This slide runs on the long axis and carries the cross axis. Datum: the module's underside (z), its centreline (x) and the slide's motor-side end (y).

Four guide blocks, 34 mm wide, have their tops at z 43 and centres at x ±38, y 29 and 106, with M4 threads on a 26 mm square. A ball nut on axis z 36 has a body of 28 x 47 mm, a flange against the motor-side end and four M5 at 45° on a 38 mm circle. Base walls stand at x ±57 up to z 54; the floor is at z 10. A fixed cover, 99 mm wide, runs through lengthwise from z 62.7 to 72.

On top, at z 78, an adapter needs M5 threads at x ±53, 123 mm apart, and 5 mm pins at x ±54. Each side takes a switch flag on two M4. Peak thrust is 2.16 kN; a crash puts 6.8 kN on either end. 300 a year.

Since the cover has to pass through, the slide is a closed ring around it: a hollow 6063-T6 extrusion, sawn to 135 mm and milled. An 18 mm deck from z 43 to 61 lies on the blocks and takes the end blows. Sides 9 mm thick rise from it to an arch 4.8 mm thick over the cover. The arch slopes as the cover does, which leaves nearly 12 mm of metal at the sides for the adapter's threads and pins.

A keel 40 mm wide hangs between the blocks and holds the nut. Its bore is 28.5 mm, so the nut can centre itself on the screw before its flange is tightened.

Block seats and top are milled from 0.5 mm of stock. One shoulder locates its blocks; the other stands 0.2 mm clear, so the two rails don't fight. The sixteen block screws are reached through holes in the arch.

The model, in FreeCAD:

```python
"""X carriage."""

import math
import FreeCAD as App
import Part
from FreeCAD import Vector

UP = Vector(0, 0, 1)
FRONT = Vector(0, -1, 0)
BACK = Vector(0, 1, 0)
RIGHT = Vector(1, 0, 0)
LEFT = Vector(-1, 0, 0)
SIDES = (1, -1)
PITCH = {3: 0.5, 4: 0.7, 5: 0.8, 6: 1}
CLEARANCE = {3: 3.4, 4: 4.5, 5: 5.5, 6: 6.6}
COUNTERBORE = {3: 6, 4: 8, 5: 10, 6: 11}
DRILL_POINT = 140
LEAD_IN, EDGE_BREAK = 0.5, 0.3
REAM_STOCK, REAM_RUN_OUT = 0.2, 0.6
DOWEL_D = 5
DOWEL_HOLE = 9
DOWEL_PRESS = 4.98
DIE_RADIUS = 0.4
RUNNING_GAP = 1  # between a carriage and the walls
SEAT_STOCK = 0.5  # left on seats and shoulders for milling
FLOAT = 0.2  # the second rail, its blocks and the far support of X stand clear of their shoulders
FLAG_SPAN, FLAG_THREAD, FLAG_DEPTH = 15, 4, 6  # in the carriage's side, for the flag that trips the switches
NUT_D = 28
FLANGE_T = 10
NUT_PCD = 38
NUT_BORE_L = 48
PASSAGE_D = 20
NUT_ROOM = 0.5  # in the carriage's bore: the nut centres itself on the screw before its flange is drawn tight
NUT_BORE_D = NUT_D + NUT_ROOM
NUT_SCREW = (5, 20)
ADAPTER_T = 12
ADAPTER_SCREW, ADAPTER_SCREW_X, ADAPTER_SCREW_END, ADAPTER_SINK = (5, 14), 53, 6, 5.5
ADAPTER_DOWEL_X = 54


class Long:
    """Sizes of the long module, X."""

    width, wall_top, axis_z, cover_top = 120, 54, 36, 72
    wall = 3
    cover_flat = 35.5

    # Size 15 rails with low blocks
    rail_x, seat_z = 38, 19
    block_w, block_h = 34, 24
    block_square, block_screw, block_screw_in, block_end = 26, (4, 12), 5, 29

    carriage_l, carriage_top, cover_gap = 135, 78, 1.2
    window_half, window_eave = 51, 66.2  # the cover passes through the carriage
    keel_half, keel_z, shoulder_h, deck_z = 20, 17, 3.5, 61
    flag_z, flag_sides = 60, (RIGHT, LEFT)


def block_top(m):
    return m.seat_z + m.block_h


def block_screw_seat(m):
    return block_top(m) + m.block_screw[1] - m.block_screw_in


def tap_depth(screw, grip):
    """The thread runs a pitch and a half past the screw's tip, to the next half millimetre."""
    d, length = screw
    return math.ceil(2 * (length - grip + 1.5 * PITCH[d])) / 2


def drill_depth(d, thread):
    return thread + 2 * PITCH[d]


def point_length(d):
    return d / 2 / math.tan(math.radians(DRILL_POINT / 2))


def rows(x, ys, z):
    """Holes in two rows along the module."""
    return [Vector(side * x, y, z) for side in SIDES for y in ys]


def pairs(spots, y):
    """Holes in an end face, left and right of the middle."""
    return [Vector(side * x, y, z) for x, z in spots for side in SIDES]


def square(m, size, y):
    """Four holes in an end face, about the screw's axis."""
    return pairs([(size / 2, m.axis_z + side * size / 2) for side in SIDES], y)


def spaced(middle, pitch, count):
    return [middle + (k - (count - 1) / 2) * pitch for k in range(count)]


def nut_holes(m, y):
    return square(m, NUT_PCD / math.sqrt(2), y)


def block_middles(m, start):
    return [start + m.block_end, start + m.carriage_l - m.block_end]


def block_holes(m, start, z):
    ys = [y for middle in block_middles(m, start) for y in spaced(middle, m.block_square, 2)]
    return [hole for x in spaced(m.rail_x, m.block_square, 2) for hole in rows(x, ys, z)]


def adapter_holes(middle, z):
    return rows(ADAPTER_SCREW_X, spaced(middle, Long.carriage_l - 2 * ADAPTER_SCREW_END, 2), z)


def flag_holes(m, way):
    return [Vector(way.x * m.width / 2, y, m.flag_z) for y in spaced(m.carriage_l / 2, FLAG_SPAN, 2)]


def block_shoulder(m, side):
    return side * (m.rail_x - m.block_w / 2 - (FLOAT if side < 0 else 0))


def plain_holes(body, points, way, d, depth, lead_in=0.0, drill_point=False):
    inward = way * -1
    body = body.cut([Part.makeCylinder(d / 2, depth, p, inward) for p in points])
    if lead_in:
        body = body.cut([Part.makeCone(d / 2 + lead_in, d / 2, lead_in, p, inward) for p in points])
    if drill_point:
        body = body.cut([Part.makeCone(d / 2, 0, point_length(d), p + inward * depth, inward) for p in points])
    return body


def tapped_holes(body, points, way, d, depth, lead_in=0.0):
    body = plain_holes(body, points, way, d - PITCH[d], drill_depth(d, depth), drill_point=True)
    return plain_holes(body, points, way, d, depth, lead_in)


def counterbored_holes(body, points, way, d, sink, depth):
    body = plain_holes(body, points, way, CLEARANCE[d], depth)
    return plain_holes(body, points, way, COUNTERBORE[d], sink)


def dowel_holes(body, points, way, d):
    body = plain_holes(body, points, way, DOWEL_D - REAM_STOCK, DOWEL_HOLE + REAM_RUN_OUT, drill_point=True)
    return plain_holes(body, points, way, d, DOWEL_HOLE, LEAD_IN)


def slab(xs, ys, zs):
    size = [max(v) - min(v) for v in (xs, ys, zs)]
    return Part.makeBox(*size, Vector(min(xs), min(ys), min(zs)))


def symmetric(half, radius):
    """An outline from the corners of its right half, from the bottom up. A third number is that corner's own radius."""
    corners = [(*corner, radius)[:3] for corner in half]
    corners += [(-x, z, r) for x, z, r in reversed(corners)]
    points = [Vector(x, 0, z) for x, z, r in corners]
    arcs = []
    for k, (x, z, r) in enumerate(corners):
        corner = points[k]
        back = (points[k - 1] - corner).normalize()
        ahead = (points[(k + 1) % len(points)] - corner).normalize()
        half_angle = back.getAngle(ahead) / 2
        reach = r / math.tan(half_angle)
        middle = corner + (back + ahead).normalize() * (r / math.sin(half_angle) - r)
        arcs.append((corner + back * reach, middle, corner + ahead * reach))
    edges = []
    for k, arc in enumerate(arcs):
        edges.append(Part.Arc(*arc).toShape())
        edges.append(Part.LineSegment(arc[2], arcs[(k + 1) % len(arcs)][0]).toShape())
    return Part.Wire(edges)


def x_carriage_section():
    m = Long
    x, body, shoulder = m.width / 2, m.width / 2 - m.wall - RUNNING_GAP, block_shoulder(m, 1) + SEAT_STOCK
    seat, wing, top = block_top(m) - SEAT_STOCK, m.wall_top + RUNNING_GAP, m.carriage_top + SEAT_STOCK
    under = seat - m.shoulder_h
    keel = [(m.keel_half, m.keel_z, 2), (m.keel_half, under - (shoulder - m.keel_half)), (shoulder, under), (shoulder, seat)]
    window = [(m.window_half, m.deck_z), (m.window_half, m.window_eave), (m.cover_flat + 0.5, m.cover_top + m.cover_gap)]
    outline = symmetric([*keel, (body, seat), (body, wing), (x, wing), (x, top)], DIE_RADIUS)
    passage = Part.Wire(Part.makeCircle(PASSAGE_D / 2, Vector(0, 0, m.axis_z), FRONT))
    return Part.makeFace([outline, symmetric(window, 1), passage], "Part::FaceMakerBullseye")


def carriage_features(body, m):
    along, top = (0, m.carriage_l), m.carriage_top
    body = body.cut(slab((-m.width / 2, m.width / 2), along, (top, top + SEAT_STOCK)))  # mounting face
    for side in SIDES:  # block seats
        body = body.cut(slab((block_shoulder(m, side), side * m.width / 2), along, (m.seat_z, block_top(m))))
    body = counterbored_holes(body, block_holes(m, 0, top), UP, m.block_screw[0], top - block_screw_seat(m), top - block_top(m))
    body = plain_holes(body, [Vector(0, 0, m.axis_z)], FRONT, NUT_BORE_D, NUT_BORE_L, LEAD_IN)  # for the DIN 69051 nut
    body = tapped_holes(body, nut_holes(m, 0), FRONT, NUT_SCREW[0], tap_depth(NUT_SCREW, FLANGE_T))
    for way in m.flag_sides:
        body = tapped_holes(body, flag_holes(m, way), way, FLAG_THREAD, FLAG_DEPTH, EDGE_BREAK)
    return body


m = Long
carriage = x_carriage_section().extrude(BACK * m.carriage_l)
carriage = carriage_features(carriage, m)
carriage = tapped_holes(carriage, adapter_holes(m.carriage_l / 2, m.carriage_top), UP, ADAPTER_SCREW[0], tap_depth(ADAPTER_SCREW, ADAPTER_T - ADAPTER_SINK))
carriage = dowel_holes(carriage, rows(ADAPTER_DOWEL_X, [m.carriage_l / 2], m.carriage_top), UP, DOWEL_PRESS)

result = carriage.removeSplitter()
Part.show(result)
```
